- Connects a robot's left sole to its ankle, letting the foot rock sideways.
- Datum: the fore-and-aft rocking axis, below the leg's centre.
- Front: a motor's 20 mm output disc, face 45 mm forward, with four M2 threads on a 14 mm circle.
- Rear: a flanged bearing on the axis, 8 mm outside; the yoke's inside face there is 19.1 mm back.
- Below: the sole plate's top, 25.5 mm down, with M2 screws 6 mm to each side, 35 mm forward and 9 mm back.
- A toe guard is held by an M3 screw in front, 16 mm below the axis.
- Sensor leads are tied at the heel's inner edge, 15 mm down.
- The ground pushes with up to 21 N, anywhere from 50 mm ahead of the leg's centre to 24 mm behind it. The motor stalls at 1.1 N m.
- Two a year, used indoors.

A U-shaped fork gives the ankle a support at each end of its axis. I fold it from one piece of 1.5 mm 5052 sheet: instep in front, web on the sole, heel behind.

On the disc alone, the full 21 N at the heel would bend the motor's shaft with 21 × 69 = 1,450 N mm. With disc and bearing 64 mm apart, neither takes more than 21 × 69 / 64 = 23 N, at heel or toe.

- **Instep:** it bolts to the disc, flares to 29 mm on the outer side at the bottom, and has a 4.2 mm hole for the toe guard's clinched nut. Its top edge folds back by 22°, which stiffens it.
- **Heel:** 16 mm wide and round at the top, leaving 4 mm of metal beside the reamed 8.02 mm seat. A slot takes the cable tie.
- **Web:** four clearance holes for the sole, and a 30 × 9 mm slot to save weight.

The part in build123d (millimetres):

```python
"""Left foot yoke. The flared instep on the ankle roll horn, a web on the sole, and the heel with the idler."""

import math
from types import SimpleNamespace
from build123d import *

SHEET = 1.5
THICK = 2
M2, M3 = 2, 3
CLEAR = {M2: 2.4, M3: 3.4}
CLINCH = SimpleNamespace(hole=4.2, d=6.3, high=1.5, shank=0.9)
BONDED = 0.02
SEAT_EDGE = 0.3
LEG_SERVO = SimpleNamespace(  # standard 40 x 20 footprint, ear holes of 4.4 on 48 x 10, 25-tooth spline
    length=40, width=20, axis=10, up=9, down=20, ear=7, ear_t=2.5, hole=4, eyelet=4.4, across=(-5, 5), boss=13, boss_h=1.2, gear=10,
    spline=5.9, teeth=25, screw=M3, face=14.5, floor=1.2, horn=20, horn_t=2.5, hub=9, hub_h=3.5, circle=14, pilot=6.2)
SMALL_SERVO = SimpleNamespace(  # micro footprint, ear holes 28 apart, 21-tooth spline
    length=23, width=12, axis=6, up=6, down=16, ear=4.5, ear_t=2, hole=2.5, eyelet=2.3, across=(0,), boss=11, boss_h=2.5, gear=5.6,
    spline=4.8, teeth=21, screw=M2, face=12, floor=1, horn=15, horn_t=2, hub=6.8, hub_h=3, circle=10, pilot=4.6)
for _servo in (LEG_SERVO, SMALL_SERVO):
    _servo.tail = _servo.length - _servo.axis
    _servo.near, _servo.far = _servo.axis + _servo.hole, _servo.tail + _servo.hole
    _servo.holes = [(x, y) for x in (_servo.near, -_servo.far) for y in _servo.across]
LEG_IDLER = SimpleNamespace(bore=3, d=8, wide=4, flange=9.5, flange_t=0.9, race=4.6, shim=6, shim_t=0.5)  # F693ZZ
LEG_GAP = LEG_IDLER.wide - LEG_IDLER.flange_t - SHEET + LEG_IDLER.shim_t
ANKLE_Z = 29
ROLL_EARS_Y = -(LEG_SERVO.width / 2 + 0.5 + LEG_SERVO.down)
ROLL_HORN_Y = ROLL_EARS_Y - LEG_SERVO.face
CARRIER_WALL_Y = 17
SOLE = SimpleNamespace(wide=55, long=95, corner=12, out=3, pad=1, pad_d=12)
CELL = SimpleNamespace(d=18.3, t=0.5, x=17, y=37, tail=7.6, turn=2.5, stub=1.5, window=9)  # force cells under the sole
SOLE_TOP = SOLE.pad + CELL.t + THICK - ANKLE_Z
HEEL_Y, HEEL_HALF = CARRIER_WALL_Y + LEG_GAP, 8
SOLE_Y = (ROLL_HORN_Y + HEEL_Y) / 2
SOLE_SCREWS = [(x, y) for x in (-6, 6) for y in (-22, 22)]
INSTEP = SimpleNamespace(inner=-16, foot=29, knee=16, top=11, kink=12, lean=22, flap=13)
TOE_GUARD = SimpleNamespace(wide=15, top=10, thick=4, toe=10, seat=2.5, screw=-16)
TIE_SLOT, TIE_STRIP = (2, 3.5), 3
HEEL_TIE_Z = -15


def outline(corners, radius=0):
    """A face through corners (u, v), all rounded by radius, or (u, v, own radius)."""
    with BuildSketch() as face:
        Polygon(*[corner[:2] for corner in corners], align=None)
        for u, v, *own in corners:
            if round_by := (own[0] if own else radius):
                fillet(face.vertices().sort_by_distance((u, v, 0))[0], round_by)
    return face.sketch


def both_sides(corners):
    """The corners of one half of an outline, followed by their mirror images in u."""
    return [*corners, *[(-u, *rest) for u, *rest in reversed(corners)]]


def fold(corner, a, b, t):
    """The section of a bend between two walls whose outsides meet at corner and leave it along a and b."""
    corner, a, b = Vector(corner), Vector(a), Vector(b)
    half, inward = math.radians(a.get_angle(b) / 2), (a + b).normalized()
    centre = corner + inward * 2 * t / math.sin(half)
    rays = [(corner + a * 2 * t / math.tan(half) - centre).normalized(), -inward, (corner + b * 2 * t / math.tan(half) - centre).normalized()]
    inner, outer = ([centre + ray * r for ray in rays] for r in (t, 2 * t))
    return Face(Wire([Edge.make_three_point_arc(*inner), Edge.make_line(inner[2], outer[2]), Edge.make_three_point_arc(*outer[::-1]), Edge.make_line(outer[0], inner[0])]))


def bearing_seat(bearing, t):
    """A reamed seat down from z = 0 through sheet, with its lead-in."""
    r = (bearing.d + BONDED) / 2
    with BuildPart() as seat:
        with BuildSketch(Plane.XZ):
            Polygon((0, 0), (r + SEAT_EDGE, 0), (r, -SEAT_EDGE), (r, -t), (0, -t), align=None)
        revolve(axis=Axis.Z)
    return seat.part


def horn_screws(servo, count=4, turn=0):
    """Where the screws stand on a horn's bolt circle."""
    angles = [math.radians(turn + 360 * k / count) for k in range(count)]
    return [(servo.circle / 2 * math.cos(a), servo.circle / 2 * math.sin(a)) for a in angles]


def horn_holes(servo, count=4, turn=0, centre=None, hole=CLEAR[M2]):
    """The holes of a plate that lies on a horn."""
    with BuildSketch() as holes:
        Circle((centre or servo.pilot) / 2)
        with Locations(*horn_screws(servo, count, turn)):
            Circle(hole / 2)
    return holes.sketch


def facing(point, z, x=None):
    """A place at point with its z, and its x if that matters, along the given ways."""
    return Location(Plane(point, x or ((1, 0, 0) if abs(z[0]) < 0.9 else (0, 1, 0)), z))


def tie_slot(edge, outward):
    """The slot for a cable tie, behind a point on a plate's edge that faces the angle outward."""
    with BuildSketch() as slot:
        with Locations(Location(edge, outward)):
            with Locations((-TIE_STRIP - TIE_SLOT[0] / 2, 0)):
                RectangleRounded(*TIE_SLOT, 0.5)
    return slot.sketch


def handed(part, side):
    """The left piece as it is, or its mirror image for the right."""
    return part if side > 0 else mirror(part, about=Plane.XZ)


X = (1, 0, 0)
Y = (0, 1, 0)
Z = (0, 0, 1)
FRONT = (0, -1, 0)
DOWN = (0, 0, -1)
side = 1

t, step, heel = SHEET, INSTEP, HEEL_HALF
front, back, knee = ROLL_HORN_Y - t, HEEL_Y + t, SOLE_TOP + 2 * t
lean = math.radians(step.lean)
up, run = Vector(0, math.sin(lean), math.cos(lean)), 2 * t * math.tan(lean / 2)
with BuildPart() as yoke:
    with BuildSketch(Plane.XY.offset(SOLE_TOP)):
        add(outline([(step.inner, front + 2 * t), (step.foot, front + 2 * t), (step.foot, front + 9, 3), (10, front + 28, 5), (10, back - 8, 2), (heel, back - 6, 2),
                     (heel, back - 2 * t), (-heel, back - 2 * t), (-heel, back - 6, 2), (-10, back - 8, 2), (-10, front + 18, 5), (step.inner, front + 12, 3)]))
        with Locations(*[(x, SOLE_Y + y) for x, y in SOLE_SCREWS]):
            Circle(CLEAR[M2] / 2, mode=Mode.SUBTRACT)
        with Locations((0, SOLE_Y)):
            SlotOverall(30, 9, rotation=90, mode=Mode.SUBTRACT)
    extrude(amount=t)
    extrude(fold(((step.inner + step.foot) / 2, front, SOLE_TOP), Y, Z, t), amount=(step.foot - step.inner) / 2, both=True)
    with BuildSketch(Plane.XZ.offset(-front)):
        add(outline([(step.inner, knee), (step.foot, knee), (step.foot, knee + 3, 3), (step.knee + 3, 1, 10), (step.knee, step.kink - run), (step.inner, step.kink - run)]))
        add(horn_holes(LEG_SERVO, turn=45), mode=Mode.SUBTRACT)
        with Locations((0, TOE_GUARD.screw)):
            Circle(CLINCH.hole / 2, mode=Mode.SUBTRACT)
    extrude(amount=-t)
    extrude(fold(((step.inner + step.knee) / 2, front, step.kink), DOWN, up, t), amount=(step.knee - step.inner) / 2, both=True)
    with BuildSketch(Plane((0, front, step.kink), X, Vector(X).cross(up))):
        add(outline([(step.inner, run), (step.knee, run), (step.top, step.flap, 2), (step.inner, step.flap, 2)]))
    extrude(amount=-t)
    extrude(fold((0, back, SOLE_TOP), FRONT, Z, t), amount=heel, both=True)
    with BuildSketch(Plane.XZ.offset(-back)):
        add(outline(both_sides([(heel, knee), (heel, 0)])))
        Circle(heel)
        add(tie_slot((-heel, HEEL_TIE_Z), 180), mode=Mode.SUBTRACT)
    extrude(amount=t)
    with Locations(facing((0, back, 0), Y)):
        add(bearing_seat(LEG_IDLER, t), mode=Mode.SUBTRACT)

result = handed(yoke.part, side)
```
